Inside the dry 24 mm bore of an underwater gripper's tube, this part joins a 22 mm gear motor of 0.3 N m to a drive barrel and clamps the lead screw's bearing. From the motor's face, which has a 6.9 mm pilot 2 mm high and M2 threads 6 mm either side of the axis, the barrel starts at 11 mm with an M21 x 1 internal thread to 18 mm, and the bearing's outer ring, 19 mm outside and 12.4 mm inside, begins at 20 mm. The lead screw's 10 mm coupling starts at 5.5 mm, its M3 set screw at 8.3 mm must be reached from the side, the bearing pushes back with up to 470 N, and 40 are needed a year.

The bearing has to be clamped whatever the small length errors, so the barrel must never stop on this part first. I set the shoulder at 10.8 mm, 0.2 mm short of the barrel. Screwing in then presses the front end, at 20 mm, on the bearing's outer ring.

Everything is round and on one axis, so I turn it from 6061-T6. The outside is 23.6 mm, a close fit in the tube. An M21 x 1 thread carries the 470 N, and a slimmer end 18.8 mm across reaches through to the bearing.

The floor against the motor is 3 mm thick, with a 7 mm hole for the pilot and two 2.2 mm holes. The 16.5 mm bore just takes the heads of M2 x 8 screws, which end 0.5 mm short of the coupling.

A 3.4 mm hole in the side, 8.3 mm from the motor, lets a key reach the set screw after the parts are joined.

The part in CadQuery (millimetres):

```python
"""Motor mount. z runs along the axis toward the bearing; the motor's face lies at z = 172."""

import cadquery as cq

SIDES = (-1, 1)  # either side of the axis
CLEAR = {2: 2.4, 3: 3.4, 4: 4.5, 5: 5.5, 6: 6.6}
GRAB_MOTOR_Z = (110, 172)
GRAB_BOLTS = 6
BEARING_Z = 192
COUPLING_Z = 180.3
MOUNT_OUT = [(11.5, 172), (11.8, 172.3), (11.8, 182.8), (9.6, 182.8), (9.6, 184.3), (10.5, 184.3), (10.5, 188.8), (9.4, 189.9), (9.4, BEARING_Z)]
MOUNT_IN = [(3.5, 172), (3.5, 175), (8.25, 175), (8.25, BEARING_Z)]

MOUNT_HOLES = [(0, s * GRAB_BOLTS) for s in SIDES]

mount = (
    cq.Workplane("XZ")
    .polyline([*MOUNT_OUT, *reversed(MOUNT_IN)])
    .close()
    .revolve(360, (0, 0), (0, 1))
)

bolt_holes = (
    cq.Workplane("XY", origin=(0, 0, GRAB_MOTOR_Z[1]))
    .pushPoints(MOUNT_HOLES)
    .circle(1.1)
    .extrude(3)
)
mount = mount.cut(bolt_holes)

# a key reaches the set screw through it
key_hole = (
    cq.Workplane("YZ", origin=(11.8, 0, COUPLING_Z))
    .circle(CLEAR[3] / 2)
    .extrude(-5)
)
mount = mount.cut(key_hole)

result = mount
```
